We need the left skin of a benchtop furnace, including the post beside its door. It should come off for service by sliding 16 mm forward, then sideways, with no screws in view from front or side.

Sizes in mm: x leftward from the middle, y back from the front, z up from the bench. Outside face x 192.5, top z 430. The door's edge is at x 146.5. A fixed jamb, x 155.5 to 156.5, has its front edge at y 15; its head, above z 410, slopes forward to y 3 and runs back to y 62. The base's underside is z 12, fixed at x 183.5, y 75 and 315; its floor reaches forward to y 6, its rear wall out to x 169. Rear panel: y 389, fixed at x 180.5, z 40, 220 and 400. Top cover's edge: x 154.

The hot casing at x 162 needs 25 mm of air beside it; only its flanges reach further, to x 180. Carriers lift with 130 N under the lower edge. It is wiped with ethanol. 1,000 a year.

With no screws allowed in front, the panel hooks on. Its front folds into a 38 mm wide post with a return 21 mm deep, which overlaps the inner side of the jamb by 6 mm and so cannot move outward. Slid forward by 16 mm, the return ends at y 5. That clears the jamb, and the base's floor by 1 mm, so a deeper return would catch.

The top folds over by 38 mm and down by 17 mm, next to the cover. This lip starts only at y 80. After the slide it stands at y 64, just clear of the jamb's head.

Screws go in from below and behind. The lower flange lies under the base, so a carrier's 130 N presses it against the floor and does not load the screws. The rear flange ends 1.5 mm short of the base's wall.

It is 1 mm stainless 304, laser-cut and bent, which ethanol does not harm. The air gap to the casing's wall is 29.5 mm; the edges of its flanges come within 11.5 mm of the panel.

The part in CadQuery (millimetres):

```python
"""Left side panel, built with x leftward and mirrored at the end: the finished part lies at negative x."""

import cadquery as cq

WIDTH, DEPTH, HEIGHT = 385, 390, 430
SKIN = 1
BEND = 2 * SKIN
FOOT_H = 12
UNDER = FOOT_H - SKIN
POST_W, POST_RETURN, LIP = 38, 21, 17
LIP_Y = 80  # the brake's punch needs the lip to begin here; the jamb rises in its place
SIDE_X = WIDTH / 2
POST_X = SIDE_X - POST_W
BACK_Y = DEPTH - SKIN
WALL_X = 169
CLEAR = 4.8
PILOT = 3.2

SIDE_SCREWS = [(SIDE_X - 9, y) for y in (75, 315)]
REAR_SCREWS = [(SIDE_X - 12, z) for z in (40, 220, 400)]


def block(x, y, z):
    """A box between the limits x, y and z."""
    return cq.Workplane("XY", origin=(x[0], y[0], z[0])).box(x[1] - x[0], y[1] - y[0], z[1] - z[0], centered=False)


def holes(plane, origin, points, d, reach=7):
    return cq.Workplane(plane, origin=origin).pushPoints(points).circle(d / 2).extrude(reach, both=True)


def folded(tube, axis):
    """Bent sheet: a tube along the axis, rounded at its bends and open at both ends."""
    return tube.edges(axis).fillet(BEND).faces(axis).shell(-SKIN)


mitre = [(0, HEIGHT - 0.5), (0, HEIGHT + 1), (POST_RETURN, HEIGHT + 1), (POST_RETURN, HEIGHT - POST_RETURN - 0.5)]
upright = (
    folded(block((POST_X, SIDE_X), (0, BACK_Y), (UNDER + BEND, HEIGHT - BEND)), "|Z")
    .cut(block((POST_X - 1, WALL_X + 1.5), (POST_RETURN, BACK_Y + 1), (UNDER, HEIGHT)))
    .cut(cq.Workplane("YZ", origin=(POST_X, 0, 0)).polyline(mitre).close().extrude(BEND))
    .union(block((POST_X + BEND, SIDE_X - BEND - 0.5), (0, SKIN), (UNDER, HEIGHT)))
)

panel = (
    folded(block((POST_X, SIDE_X), (BEND, BACK_Y - BEND), (UNDER, HEIGHT)), "|Y")
    .cut(block((POST_X - 1, SIDE_X - 16), (0, DEPTH), (UNDER - 1, HEIGHT - LIP)))
    .cut(block((POST_X, POST_X + BEND), (0, LIP_Y), (HEIGHT - LIP, HEIGHT)))
    .union(block((POST_X, POST_X + BEND), (BEND, LIP_Y - SKIN), (HEIGHT - SKIN, HEIGHT)))
    .union(upright)
    .cut(holes("XY", (0, 0, UNDER), SIDE_SCREWS, CLEAR))
    .cut(holes("XZ", (0, DEPTH, 0), REAR_SCREWS, PILOT))
)

result = panel.mirror("YZ")
```
